- Closes a chainsaw's flywheel side, admits cooling air, carries the starter.
- Datum: flywheel axis and screw plane; depths run outward, in mm.
- Saw: M5 socket screws at (65.2, 36.3), (46.3, −95), (−26.8, −91.7), (−69.7, 25.7); rim 204 × 167 to the saw's drawing.
- Rotor: bore 12.2 at depth 21.3, narrowing to 11.8 at 1.4; disc of 37.5 radius at 21.3.
- Retaining clip: 1.3 wire gripping 9.7 diameter, 0.56 inward of the plane.
- Spring: strip 5 wide, coiled to 36.1 radius; outer hook of 5 inside radius about (−20.5, −39).
- Rope eyelet: 6.3 tube for a 3.5 wall, inner face at (−34.9, −37.9), depth 16.7; axis towards −x, 4° towards −y, 15° outward. The handle's 13 stem stops outside it.
- Air: 4,000 mm² open, no 6 mm rod through.
- Load: 300 N at depth 17.7; if one pawl drives alone, also 756 N at 6.75.
- Petrol, oil, sawdust. 100,000 a year.

One moulding has to be guard, bearing and spring housing, so I choose PA6-GF30: stiff, light and proof against petrol. The tray has 2.5 mm side walls with 1.5° of draft.

The post tapers from 11.9 to 11.5 mm, which leaves the rotor 0.3 mm of play. It is cored from outside and stands on a 16.8 mm boss, where the floor thickens to 4.5 mm. At the rotor's seat its section modulus is 152 mm³. The rope alone gives 300 × 3.65 / 152 = 7 MPa; a single driving pawl, 14.55 mm above the seat, raises this to 80 MPa, which must be tested.

Two slides form the clip's groove, 1.6 mm wide. A ring wall of 36.5 mm inside radius holds the spring, and a round boss takes its hook.

Bars 1.8 mm wide at 7.3 mm pitch leave openings of 5.3 mm after draft. Two screws stand on hollow towers, whose 9.6 mm wells clear the screw heads. The inclined eyelet bore is drilled after moulding.

CAD program (CadQuery, mm):

```python
"""Fan cover, lying on its outer face: z is the flywheel's axis and runs inward from the flat floor's outer face.
The screw plane is at z = 30.4, so a depth d in the brief is z = 30.4 - d."""

import math
import cadquery as cq

WALL, DRAFT, RIM, FLOOR = 2.5, 1.5, 30, 3.5
EDGE_R = 1.2  # round the outer face
OUTLINE = [(-57.5, 64.5, 3.5), (-80, 44), (-80, 33.5), (-132.5, 33.5), (-127, -44.5, 3), (-123.5, -50, 6), (-123, -58.5),
           (-70.5, -74.5), (-68.5, -98.5, 3.5), (65, -103, 20), (72.5, 64.5, 61.5)]
RIM_STEPS = [(-30, 55, 18.5, 15, 27.5), (-140, -80, 66.5, 56, 23.5), (-140, -30, 44, 70, 28.5)]  # x, y, length, width, height left
SLANT = 4  # of the long bars, the ramp and the rope tower
SLANTED = cq.Location((0, 0, 0), (0, 0, 1), SLANT)
STOOD_UP = cq.Location((0, 0, 0), (1, 0, 0), 90)  # from the XY plane to the XZ plane
RAMP_FOOT, RAMP_ANGLE, RAMP_R, CREST, CREST_W, PANEL = -40, 30, 50, 22.5, 1, 21
HOLES = EAR_HOLE, CORNER_HOLE, SIDE_HOLE, SHELF_HOLE = (65.2, 36.3), (46.3, -95), (-26.8, -91.7), (-69.7, 25.7)  # the saw's own pattern
HOLE_D, HOLE_BOSS_D, TOWER_D, TOWER_TOP = 5.8, 11.5, 15, 24
SEAT_PAD_H = 0.4  # above the rim: all four screw seats meet the saw in one plane
SCREW_WELL_D = 9.6  # for the saw's M5 socket screws (ISO 4762, head 8.5)
EAR, EAR_T, EAR_PAD_D = [(50, 42.5), (50, 5), (69.5, 5), (71.5, 42.5, 3)], 4.5, 10
EAR_POCKET = [(63, 30), (68, 18), (69, 31.5)]
SPUR = (-79.2, 41), (-79.2, 46.5), 1.6  # from, to, width
SHELF, SHELF_TOP = [(-58.5, 66), (-83, 45), (-83, 25), (-67.5, 10, 3), (-54, 11, 11)], 27
POCKET_WALL = (-73, -72.6), (-34, -84.5), 2.2
LUG = (62.5, -23), (67, -23), 5
RIBS = [(*POCKET_WALL, RIM), ((-36, -84), (-29, -86), 1.8, 26), ((64.5, -71.5), (47, -90), 2, RIM), ((-81.5, 32), (-81, 26), 2, RIM),
        ((-57, 33), (-69.5, 16.5), 1.8, 29), ((-61, 27.5), (-60, 14), 1.8, 29), (*LUG, 9)]  # from, to, width, top
FINS = [(*POCKET_WALL, RIM, 35, 1), ((-80.5, 25.5), (-65, 12.5), 3, SHELF_TOP, 37, 4)]  # from, to, width, foot, top, set-back of the far end
FIN_LAND = 1.4
BAR_X, BAR_PITCH, BAR_W, BARS, CROSS_PITCH, CROSS_W, CROSS_BARS = -9.7, 7.3, 1.8, range(-8, 11), 16, 2, range(-5, 4)
GRID = [(-71, 60), (-65.5, -25), (-59.5, -21.5), (-47, -24), (-39, -27.5), (-37, -12), (-12, -30), (-11, -48.5), (-39, -48.5),
        (-53, -56.5), (-63, -54), (-61.5, -74), (-33, -82.5), (-19, -96.2), (37, -98), (62.4, -70), (68.5, 60, 58)]
GRID_OPEN = [(-80, 64), (-80, -99), (-8, -99), (39, -92, 25), (58.5, -70, 25), (63.5, 9, 10), (48.5, 42, 40), (20, 64)]
SKIN = 2.3  # left in the cells outside the open field
GRID_SHUT = (39, -16), (36.7, 16), BAR_PITCH  # two cells beside the spring recess
PAD_CROSSINGS, PAD_D = [(-5, 0), (-5, -4), (-4, 2), (0, -5), (7, -4), (5, -3), (8, -2), (9, 0), (7, 2), (3, 3)], 3.6  # long bar, cross bar
GRID_PADS = [(BAR_X + i * BAR_PITCH - j * CROSS_PITCH * math.tan(math.radians(SLANT)), j * CROSS_PITCH) for i, j in PAD_CROSSINGS]
SMALL_BOSSES, SMALL_BOSS_D, SMALL_BOSS_HOLE, SMALL_BOSS_TOP = [(23, 39.8), (14.2, -49)], 7, 3.6, 6.5
EJECTOR_MARKS, MARK_D, PAD_MARK_D, MARK_DEEP = [(-68.5, -22), (-65, -67), (-55.5, -87.5)], 5, 2.8, 0.25
RING_R, RING_TOP = 39, 8.3
RECESS_R, RECESS_FLOOR, CROWN_R, CROWN = RING_R - WALL, 3, 15, 1.5  # the crown thickens the floor round the post
ANCHOR, ANCHOR_R, ANCHOR_HOLE, ANCHOR_SLOT, ANCHOR_WALL = (-20.5, -39), 5, 4.5, 1.8, 1.8
HOOK_GAP = [(-21, -26), (-24.5, -31), (-32.5, -30.5), (-32.5, -37), (-30.5, -43), (-25, -42), (-15, -34), (-13, -31)]
DISC_Z = RING_TOP + 0.8
ROTOR_WALL = 2
SLEEVE_TOP = 29
GROOVE_LOW = DISC_Z + ROTOR_WALL
GROOVE_W = 3.3
ROPE_Z = GROOVE_LOW + GROOVE_W / 2
MOUTH, MOUTH_TILT = (-37.5, -35.4, ROPE_Z + 1), 15
MOUTH_PLACE = SLANTED * cq.Location(MOUTH) * cq.Location((0, 0, 0), (0, 1, 0), 90 - MOUTH_TILT)
ARCH, ARCH_LEGS = [(-32.5, 14, 9.2), (-57, 10.2, 11.3)], 16  # station, height of centre, radius
DOME_Z, DOME_BLEND, DOME = 9.5, 3, [(-52.5, 9.5), (-56.5, 14.5, 3), (-62, 13.2, 12), (-74, 6.5)]
DOME_HOLLOW = [(-55.5, 7), (-58, 11.5, 1.5), (-62, 10.3, 12), (-74, 6.5)]
MOUTH_WALL = 3.5
MOUTH_D = 6.5
MOUTH_SINK_D = 7.5
POST_D = 11.5
POST_TOP = 34
POST_LEAD = 0.8
SEAM_AT, SEAM_W, SEAM_H = 45, 0.3, 0.15  # across the post's head
POST_FOOT_D, POST_BOSS_R, POST_ROOT_R, SEAT = 11.9, 8.4, 1.6, DISC_Z
POST_CORE = [(5.6, -CROWN), (5.4, SEAT - 3.5, 1), (3.2, SEAT - 2.5), (2.7, RIM - 0.5, 1), (0, RIM - 0.5), (0, -CROWN)]
WASHER_T = 0.91
END_FLOAT = 0.55
CLIP_GROOVE_D = 9.7
CLIP_GROOVE_W = 1.6
WIRE_D = 1.3
CLIP_Z = SLEEVE_TOP + WASHER_T + END_FLOAT + WIRE_D - CLIP_GROOVE_W / 2


def group(shapes):
    return cq.Workplane().newObject(list(shapes))


def bends(corners, grow=0):
    """The corners of an outline, anticlockwise, grown or shrunk all round: start, end, centre, radius and turn of each."""
    points = [cq.Vector(c[0], c[1]) for c in corners]
    if sum(a.cross(b).z for a, b in zip(points, points[1:] + points[:1])) < 0:
        corners, points = corners[::-1], points[::-1]
    found = []
    for i, corner in enumerate(corners):
        way_in = (points[i] - points[i - 1]).normalized()
        way_out = (points[(i + 1) % len(points)] - points[i]).normalized()
        turn = math.atan2(way_in.cross(way_out).z, way_in.dot(way_out))
        p = points[i] + (way_in - way_out) * (grow / math.sin(turn))
        r = max(corner[2] + grow * math.copysign(1, turn), 0) if len(corner) == 3 else 0
        reach = r * math.tan(abs(turn) / 2)
        centre = p + (way_out - way_in) * (r / abs(math.sin(turn)))
        found.append((p - way_in * reach, p + way_out * reach, centre, r, turn))
    return found


def outline(corners, grow=0):
    """A face from its corners, grown or shrunk all round."""
    rounds = bends(corners, grow)
    edges = []
    for (start, end, centre, r, _), following in zip(rounds, rounds[1:] + rounds[:1]):
        if r:
            middle = centre + ((start + end) * 0.5 - centre).normalized() * r
            edges.append(cq.Edge.makeThreePointArc(start, middle, end))
        edges.append(cq.Edge.makeLine(end, following[0]))
    return cq.Face.makeFromWires(cq.Wire.assembleEdges(edges))


def strip(a, b, width):
    """The corners of a rectangle of that width from a to b."""
    a, b = cq.Vector(a), cq.Vector(b)
    side = cq.Vector(a.y - b.y, b.x - a.x).normalized() * (width / 2)
    return [(p.x, p.y) for p in (a - side, b - side, b + side, a + side)]


def drafted(corners, top, bottom, angle, grow=0):
    """A prism that has the outline's size at its top: it widens downward, or narrows with a negative angle."""
    slope = math.tan(math.radians(angle))
    low_grow = grow + (top - bottom) * slope
    faces = [outline(corners, grow).moved(cq.Location((0, 0, top))), outline(corners, low_grow).moved(cq.Location((0, 0, bottom)))]
    flanks = []  # the lines down the start and the end of each corner
    for (start, end, centre, r, turn), (low_start, low_end, _, low_r, _) in zip(bends(corners, grow), bends(corners, low_grow)):
        tip = []
        if r:
            foot = bottom if low_r else top - r / abs(slope)  # a round that narrows to nothing ends in a tip
            base = centre + cq.Vector(0, 0, foot)
            tip = [] if low_r else [base]
            first = (start if turn > 0 else end) - centre
            cone = cq.Solid.makeCone(low_r, r, top - foot, cq.Vector(0, 0, 0), cq.Vector(0, 0, 1), math.degrees(abs(turn)))
            cone = cone.moved(cq.Location(base, cq.Vector(0, 0, 1), math.degrees(math.atan2(first.y, first.x))))
            faces += [f for f in cone.Faces() if f.geomType() == "CONE"]
        flanks.append([[high + cq.Vector(0, 0, top), *tip, low + cq.Vector(0, 0, bottom)]
                       for high, low in ((start, low_start), (end, low_end))])
    for (_, near), (far, _) in zip(flanks, flanks[1:] + flanks[:1]):
        faces.append(cq.Face.makeFromWires(cq.Wire.makePolygon(near + far[::-1], close=True)))
    return cq.Solid.makeSolid(cq.Shell.makeShell(faces))


def drafted_disc(centre, d, top, bottom, angle):
    """A round prism that has the diameter d at its top."""
    low_r = d / 2 + (top - bottom) * math.tan(math.radians(angle))
    return cq.Solid.makeCone(low_r, d / 2, top - bottom, cq.Vector(centre[0], centre[1], bottom))


def turned(corners):
    """A solid about z from the corners (r, z) of its section."""
    return cq.Solid.revolve(outline(corners), 360.0, cq.Vector(0, 0, 0), cq.Vector(0, 1, 0)).moved(STOOD_UP)


def above_floor(inner):
    """All that lies above the inner or outer face of the cover's floor: flat, then the ramp, then the panel."""
    slope = math.tan(math.radians(RAMP_ANGLE))
    if inner:
        crest = RAMP_FOOT - (CREST - FLOOR) / slope
        corners = [(crest - 1.5 * CREST_W, PANEL), (crest - CREST_W, CREST), (crest, CREST), (RAMP_FOOT, FLOOR, RAMP_R)]
    else:
        foot = RAMP_FOOT - FLOOR * math.tan(math.radians(RAMP_ANGLE / 2))
        corners = [(foot - (PANEL - WALL) / slope, PANEL - WALL, 4), (foot, 0, RAMP_R + FLOOR)]
    section = outline([(-150, corners[0][1]), *corners, (100, corners[-1][1]), (100, 50), (-150, 50)])
    space = cq.Solid.extrudeLinear(section.moved(cq.Location((0, 0, -130))), cq.Vector(0, 0, 260))
    return space.moved(SLANTED * STOOD_UP)


def rope_tower(hollow):
    """The tower or its hollow: a tapering arch that ends at the bushing and seats the grip, and a dome over the grip's neck."""
    inset, dome = (WALL, DOME_HOLLOW) if hollow else (0, DOME)
    middle = SLANTED * cq.Location((0, MOUTH[1], 0))
    splay = math.radians(3)
    sections = []
    for station, height, r in ARCH:
        x, y = (r - inset) * math.cos(splay), (r - inset) * math.sin(splay)
        foot_x, foot_y = x + ARCH_LEGS * math.sin(splay), y - ARCH_LEGS * math.cos(splay)
        sections.append(
            cq.Workplane("YZ", origin=(station, 0, height))
            .moveTo(x, y)
            .threePointArc((0, r - inset), (-x, y))
            .lineTo(-foot_x, foot_y)
            .lineTo(foot_x, foot_y)
            .close()
            .val()
        )
    beyond = cq.Workplane().box(200, 200, 200, centered=(True, True, False)).val()
    beyond = beyond.moved(MOUTH_PLACE * cq.Location((0, 0, -MOUTH_WALL if hollow else 0)))
    tower = cq.Workplane(obj=cq.Solid.makeLoft(sections, True).moved(middle)).cut(beyond)
    if not hollow:
        tower = tower.faces(">X").edges("not <Z").fillet(1.2)
    neck = cq.Solid.revolve(outline([(dome[0][0], 0), *dome, (dome[-1][0], 0)]), 360.0, cq.Vector(0, 0, 0), cq.Vector(1, 0, 0))
    tower = tower.union(neck.moved(middle * cq.Location((0, 0, DOME_Z), (1, 0, 0), -90)))
    if not hollow:
        tower = (
            tower.edges()
            .filter(lambda e: e.geomType() == "BSPLINE" and e.Center().z > 0 and e.Center().x < DOME[0][0] + 3)
            .fillet(DOME_BLEND)
        )
    return tower


def rope_bore():
    """The bushing's seat, countersunk outside for its flare"""
    r, mouth = MOUTH_D / 2, MOUTH_SINK_D / 2
    return turned([(0, 0), (0, -MOUTH_WALL), (mouth, -MOUTH_WALL), (r, mouth - r - MOUTH_WALL), (r, 0)]).moved(MOUTH_PLACE)


def bearing_post():
    """A boss that is blended into the floor, the drafted shank, the clip's groove, and a head whose cone spreads the clip."""
    r, neck, toe = POST_D / 2, CLIP_GROOVE_D / 2, POST_BOSS_R + POST_ROOT_R + 0.5
    low, high = CLIP_Z - CLIP_GROOVE_W / 2, CLIP_Z + CLIP_GROOVE_W / 2
    post = turned([(0, 1), (toe, 1), (toe, RECESS_FLOOR), (POST_BOSS_R + 0.1, RECESS_FLOOR, POST_ROOT_R), (POST_BOSS_R, SEAT), (POST_FOOT_D / 2, SEAT, 0.5),
                   (r, low), (neck, low), (neck, high), (r, high), (r, POST_TOP - 1.5 * POST_LEAD), (r - POST_LEAD, POST_TOP), (0, POST_TOP)])
    seam = (
        cq.Workplane()
        .box(POST_D - 2.2 * POST_LEAD, SEAM_W, SEAM_H, centered=(True, True, False))
        .rotate((0, 0, 0), (0, 0, 1), SEAM_AT)
        .translate((0, 0, POST_TOP))
    )
    return cq.Workplane(obj=post).cut(turned(POST_CORE)).union(seam)


def cover_outside():
    """The cover's outer form, filled up to the rim."""
    outside = cq.Workplane(obj=drafted(OUTLINE, RIM, -1, -DRAFT)).intersect(above_floor(inner=False))
    underside = [e for f in outside.val().Faces() if f.normalAt().z < -0.5 for e in f.Edges()]
    outside = outside.newObject([e for e in underside if sum(e.isSame(other) for other in underside) == 1]).fillet(EDGE_R)
    outside = outside.union(group(drafted(corners, RIM, RIM - EAR_T, -DRAFT) for corners in (EAR, strip(*SPUR))))
    outside = outside.union(turned([(0, -CROWN), (CROWN_R, -CROWN), (RECESS_R, 0), (RING_R, WALL), (0, WALL)]))
    # Hollows behind the post, the shelf, the screw towers and the rope tower
    shelf_hollow = cq.Workplane(obj=drafted(SHELF, SHELF_TOP - WALL, 0, 1, grow=-WALL)).intersect(
        drafted(OUTLINE[:4] + OUTLINE[-2:], SHELF_TOP - WALL, 0, 1, grow=-WALL - 0.5)
    )
    return (
        outside.cut(turned(POST_CORE))
        .cut(shelf_hollow)
        .cut(group(drafted_disc(p, SCREW_WELL_D, TOWER_TOP - WALL, -1, 0.8) for p in (CORNER_HOLE, SIDE_HOLE)))
        .cut(rope_tower(hollow=True))
    )


def cover_room():
    """The room inside the cover, round all that stands on its floor."""
    rounds = [((0, 0), 2 * RING_R, RING_TOP), (ANCHOR, 2 * (ANCHOR_R + ANCHOR_SLOT + ANCHOR_WALL), RING_TOP),
              *[(p, TOWER_D, TOWER_TOP) for p in (CORNER_HOLE, SIDE_HOLE)], *[(p, HOLE_BOSS_D, RIM) for p in HOLES[1:]],
              *[(p, SMALL_BOSS_D, SMALL_BOSS_TOP) for p in SMALL_BOSSES]]
    return (
        cq.Workplane(obj=drafted(OUTLINE, RIM, 0, -DRAFT, grow=-WALL))
        .intersect(above_floor(inner=True))
        .cut(group(drafted_disc(p, d, top, 1, 1) for p, d, top in rounds))
        .cut(drafted(SHELF, SHELF_TOP, 1, 1))
        .cut(group(drafted(strip(a, b, width), top, 1, 0.6) for a, b, width, top in RIBS))
        .cut(rope_tower(hollow=False))
    )


def air_grid():
    """The cells between the bars; a cell that would be a sliver stays shut"""
    slope = math.tan(math.radians(RAMP_ANGLE))
    high, low, draft = 5, -10, 0.6  # of each cell, from the floor's inner face
    long_bars = [drafted(strip((x, -120), (x, 120), BAR_W), high, low, draft).moved(SLANTED)
                 for x in (BAR_X + i * BAR_PITCH for i in BARS)]
    cross_bars = [drafted(strip((-100, j * CROSS_PITCH), (100, j * CROSS_PITCH), CROSS_W), high, low, draft) for j in CROSS_BARS]
    discs = [*[(p, PAD_D) for p in GRID_PADS], ((0, 0), 2 * RING_R + 0.6), *[(p, TOWER_D + 1.5) for p in (CORNER_HOLE, SIDE_HOLE)],
             *[(p, SMALL_BOSS_D + 0.4) for p in SMALL_BOSSES]]
    shut = [drafted(SHELF, high, low, draft, grow=0.6), drafted(strip(*GRID_SHUT), high, low, draft),
            drafted(strip((LUG[0][0] - 0.3, LUG[0][1]), LUG[1], LUG[2] + 0.6), high, low, draft),
            *[drafted_disc(p, d, high, low, draft) for p, d in discs]]
    grid = cq.Workplane(obj=drafted(GRID, high, low, -draft)).cut(group(long_bars)).cut(group(cross_bars)).cut(group(shut))
    cells = []
    for cell in grid.solids().vals():
        f = max(cell.Faces(), key=lambda face: face.Center().z)
        if f.Area() > 0.7 * f.outerWire().Length():
            cells.append(cell.moved(cq.Location((0, 0, FLOOR + max(0, RAMP_FOOT - f.Center().x) * slope))))
    open_field = cq.Solid.extrudeLinear(outline(GRID_OPEN).moved(cq.Location((0, 0, SKIN - 11))), cq.Vector(0, 0, 12))
    skin = cq.Workplane(origin=(0, 0, SKIN - 10)).rect(200, 240).extrude(10).cut(open_field)
    return cq.Workplane(obj=cq.Compound.makeCompound(cells)).cut(skin)


def make_fan_cover():
    cover = cover_outside().cut(cover_room()).cut(air_grid())
    # Spring recess, with the post and the boss for the spring's outer hook
    cover = cover.cut(group([
        drafted_disc((0, 0), 2 * RECESS_R, RING_TOP, RECESS_FLOOR, -1),
        drafted_disc(ANCHOR, 2 * (ANCHOR_R + ANCHOR_SLOT), RING_TOP, RECESS_FLOOR, -1),
        drafted(HOOK_GAP, RING_TOP, RECESS_FLOOR, -1),
    ]))
    cover = cover.union(bearing_post()).union(drafted_disc(ANCHOR, 2 * ANCHOR_R - 0.2, RING_TOP, RECESS_FLOOR, 1))
    # Fins and steps by which the rim meets the saw
    for a, b, width, foot, top, set_back in FINS:
        way = (cq.Vector(b) - cq.Vector(a)).normalized()
        land = strip(cq.Vector(a) + way * 0.5, cq.Vector(b) - way * set_back, FIN_LAND)
        sections = [cq.Wire.makePolygon([cq.Vector(x, y, z) for x, y in corners], close=True)
                    for corners, z in ((strip(a, b, width), foot), (land, top))]
        cover = cover.union(cq.Solid.makeLoft(sections, True))
    for x, y, length, width, height in RIM_STEPS:
        cover = cover.cut(drafted(strip((x, y + width / 2), (x + length, y + width / 2), width), RIM, height, -5))
    for places, d in (([EAR_HOLE], EAR_PAD_D), (HOLES[1:], HOLE_BOSS_D)):
        cover = cover.union(group(cq.Solid.makeCone(d / 2, (d - SEAT_PAD_H) / 2, SEAT_PAD_H, cq.Vector(x, y, RIM)) for x, y in places))
    cover = cover.cut(drafted(EAR_POCKET, RIM, RIM - WALL, -DRAFT))
    marks = cq.Compound.makeCompound(
        [drafted_disc(p, d, RIM, 0, -0.3) for places, d in ((EJECTOR_MARKS, MARK_D), (GRID_PADS, PAD_MARK_D)) for p in places]
    )
    cover = cover.cut(cq.Workplane(obj=marks).intersect(above_floor(inner=True).moved(cq.Location((0, 0, -MARK_DEEP)))))
    for places, d, top, bottom in ((HOLES, HOLE_D, RIM, TOWER_TOP - WALL), (SMALL_BOSSES, SMALL_BOSS_HOLE, SMALL_BOSS_TOP, WALL),
                                   ([ANCHOR], ANCHOR_HOLE, RING_TOP, WALL)):
        cover = cover.cut(cq.Workplane(origin=(0, 0, bottom)).pushPoints(list(places)).circle(d / 2).extrude(top + 1 - bottom))
    return cover.cut(rope_bore())


result = make_fan_cover()
```
